- Cuts the blank's end edge along one side of the strip in a progressive die. Strip: mild steel, 1.2 mm, 350 MPa shear strength, up to 196 mm wide, fed 74 mm a stroke.
- From the strip's centre line: cut line at 72 mm, outer wall of the die opening at 107 mm. Successive cuts must join without cusp or sliver.
- From the back of the 22 mm punch plate, ram down: the die face is at 73.2 mm. The cutting face enters 1.5 mm.
- Behind the punch plate is a hard plate, 20 mm thick; holes can be made in it before it is hardened. Behind that, 11 mm holes through the riser and the shoe reach the screw heads on the hard plate. In front, a window in the stripper clears the punch by 0.05 mm a side.
- Load: 43 kN (102 mm of edge × 1.2 × 350), and 4.3 kN pulling back. Nothing is cut on the outer side, so the cut thrusts the punch outwards.
- It must come out for sharpening with the plates in place, and slugs must not stick in the oil.
- At least 40,000 strokes between regrinds.
- One each side, the second turned by 180 degrees; 24 a year.

D2 at 60 HRC holds its edge. The punch is drilled, tapped and its heel milled while soft; after hardening, the wire cuts the outline. Below the cutting face the section stays the same, so the punch can leave through the stripper.

It is 77 × 35 mm, so each cut overlaps the last by 3 mm. At one end a 6 mm wide lobe steps 0.5 mm past the cut line. The plain end of the neighbouring cut falls in the middle of that notch, so a small feed error leaves no cusp.

The cutting face is 74.7 mm from the back. Along the outer side a heel, 7 mm wide, stands 4 mm higher. It is 2.8 mm into the die when the edge meets the strip, and takes the outward thrust on the die wall. It clears the widest strip by 2 mm, and a 1 mm chamfer leads it in.

Two M6 threads in the back, 44 mm apart, carry 2.1 kN each. An M5 thread in the face takes a spring plunger to push slugs off.

The model, in CadQuery:

```python
"""Side punch, face up: z = 0 is level with the back of the punch plate, and y = 0 lies 89.5 mm from the strip's centre line.
The cutting edge looks to -y, towards that line."""

import cadquery as cq

SHOE_T = 50
RISER_T, BACKING_T, HOLDER_T, GAP, STRIPPER_T = 20, 20, 22, 32, 28
BACKING_Z = SHOE_T + RISER_T
HOLDER_Z = BACKING_Z + BACKING_T
STRIPPER_Z = HOLDER_Z + HOLDER_T + GAP
FACE_Z = STRIPPER_Z + STRIPPER_T
TRAVEL = 10
SHUT_Z = FACE_Z - TRAVEL
STRIP_T = 1.2
DIE_ENTRY = 1
PITCH = 74
PUNCH_L = SHUT_Z + STRIP_T + DIE_ENTRY - HOLDER_Z
STAGGER = 0.5  # the slitting punches break through first, then the side punches, then the rest
SIDE_L = PUNCH_L + STAGGER
BYPASS = 0.5  # where two cuts meet, one steps across the other, and leaves neither cusp nor sliver
SIDE_PUNCH_LENGTH, SIDE_PUNCH_WIDTH, SIDE_PUNCH_RADIUS = PITCH + 3, 35, 1
SIDE_SCREWS, SIDE_EJECTOR = [(-22, 0), (22, 0)], (0, -4)
LOBE = 6  # it cuts the bypass notch, at one end of the side punch
SIDE_LOBE = ((SIDE_PUNCH_LENGTH - LOBE) / 2, (LOBE - SIDE_PUNCH_WIDTH) / 2 - BYPASS)
SIDE_LOBE_RADIUS = 1
SIDE_HEEL_W, SIDE_HEEL_H, SIDE_HEEL_LEAD = 7, 4, 1  # enters the die beside the strip, and takes the thrust of the cut
PUNCH_TAP_DEPTH = 18
EJECTOR_D = 5
EJECTOR_TAP_DEPTH = 23

top, back = SIDE_L + SIDE_HEEL_H, SIDE_PUNCH_WIDTH / 2

punch = (
    cq.Workplane("XY")
    .rect(SIDE_PUNCH_LENGTH, SIDE_PUNCH_WIDTH)
    .extrude(top)
    .edges("|Z")
    .fillet(SIDE_PUNCH_RADIUS)
)
lobe = (
    cq.Workplane("XY")
    .center(*SIDE_LOBE)
    .rect(LOBE, LOBE)
    .extrude(top)
    .edges("|Z")
    .fillet(SIDE_LOBE_RADIUS)
)
punch = punch.union(lobe)

# The heel stands along the back, above the cutting face
above_face = cq.Workplane("XY", origin=(0, -PITCH, SIDE_L)).box(
    2 * PITCH, PITCH + back - SIDE_HEEL_W, 2 * SIDE_HEEL_H, centered=(True, False, False)
)
lead = (
    cq.Workplane("YZ")
    .polyline(
        [
            (back + SIDE_HEEL_LEAD, top - 2 * SIDE_HEEL_LEAD),
            (back + SIDE_HEEL_LEAD, top + SIDE_HEEL_LEAD),
            (back - 2 * SIDE_HEEL_LEAD, top + SIDE_HEEL_LEAD),
        ]
    )
    .close()
    .extrude(PITCH, both=True)
)
punch = punch.cut(above_face).cut(lead)

screws = cq.Workplane("XY").pushPoints(SIDE_SCREWS).circle(6 / 2).extrude(PUNCH_TAP_DEPTH)
ejector = (
    cq.Workplane("XY", origin=(0, 0, SIDE_L))
    .pushPoints([SIDE_EJECTOR])
    .circle(EJECTOR_D / 2)
    .extrude(-EJECTOR_TAP_DEPTH)
)

result = punch.cut(screws).cut(ejector)
```
